Three stays hold each half of a drone's plastic skirt, about 40 g, to the underside of the hub plate, so 900 are needed a year. The datum is the skirt's outer face, drawn on straight up to arm height; the skirt itself steps in by 1.9 mm just below that. From there the plate's underside lies 18 mm lower, an M3 nut sits in the plate 33 mm inboard, and the plate ends 7 mm inboard at the middle stay and 27 mm inboard at the two outer ones. The 1.6 mm skirt wall leans outward by 3° on its way down to its edge, 37 mm below arm height. The stay can be bonded to the wall; it sees rain and vibration.

The load is tiny, so the stay only has to reach from a nut to a wall and give glue enough area. A strip of 5052 sheet, 1.21 mm thick and 14 wide, laser-cut and bent once, does both. 5052 takes the 1.5 mm bend without cracking and doesn't rust.

The foot is 37 mm long, and its inner end lies flat under the plate. At the two outer stays that is only 11 mm of it; the other 26 mm reach freely across to the wall, and a third of the skirt's weight bends them with just 1 MPa. Its hole is 3.8 mm for an M3 screw, so the skirt can be shifted by 0.4 mm before it is tightened. About 5 mm of strip remains beyond the hole's centre.

The tab goes down 16 mm and is bent through 87° instead of 90°, so that it lies flat on the leaning wall and the glue film stays even. It ends some 2 mm above the skirt's edge and doesn't show from the side.

The model, in build123d:

```python
"""Skirt stay. Bonded inside a skirt; its foot lies under the lower plate."""

import math
from build123d import *

SEAT_H = 30
LOWER_T = 3
HUB_BOTTOM = -SEAT_H / 2 - LOWER_T
CANOPY_WALL = 1.6
CANOPY_DRAFT = 3
SHEET_T = 1.21
BEND_R = 1.5
STAY_W = 14
STAY_H = 16
STAY_FOOT = 37
STAY_SCREW = 33
HANGER_HOLE = 3.8


def sin(degrees):
    return math.sin(math.radians(degrees))


def cos(degrees):
    return math.cos(math.radians(degrees))


def tan(degrees):
    return math.tan(math.radians(degrees))


STAY_Z = HUB_BOTTOM - SHEET_T / 2
STAY_CORNER = -CANOPY_WALL - STAY_Z * tan(CANOPY_DRAFT) - SHEET_T / 2 / cos(CANOPY_DRAFT)


def bent(points, thickness=SHEET_T, radius=BEND_R):
    """The section of a folded sheet, from the corners of its middle line."""
    with BuildSketch() as section:
        with BuildLine() as line:
            FilletPolyline(points, radius=radius + thickness / 2)
            offset(line.wire(), thickness / 2, side=Side.BOTH, kind=Kind.INTERSECTION)
        make_face()
        for end, before in ((points[0], points[1]), (points[-1], points[-2])):
            with Locations(Pos(*end) * Rot(0, 0, math.degrees(math.atan2(end[1] - before[1], end[0] - before[0])))):
                Rectangle(thickness, thickness * 1.2, align=(Align.MIN, Align.CENTER), mode=Mode.SUBTRACT)
    return section.sketch


with BuildPart() as part:
    with BuildSketch(Plane.YZ):
        add(bent([(STAY_CORNER - STAY_FOOT, STAY_Z), (STAY_CORNER, STAY_Z), (STAY_CORNER + STAY_H * sin(CANOPY_DRAFT), STAY_Z - STAY_H * cos(CANOPY_DRAFT))]))
    extrude(amount=STAY_W / 2, both=True)
    with Locations((0, -STAY_SCREW, HUB_BOTTOM)):
        Hole(HANGER_HOLE / 2)

result = part.part
```
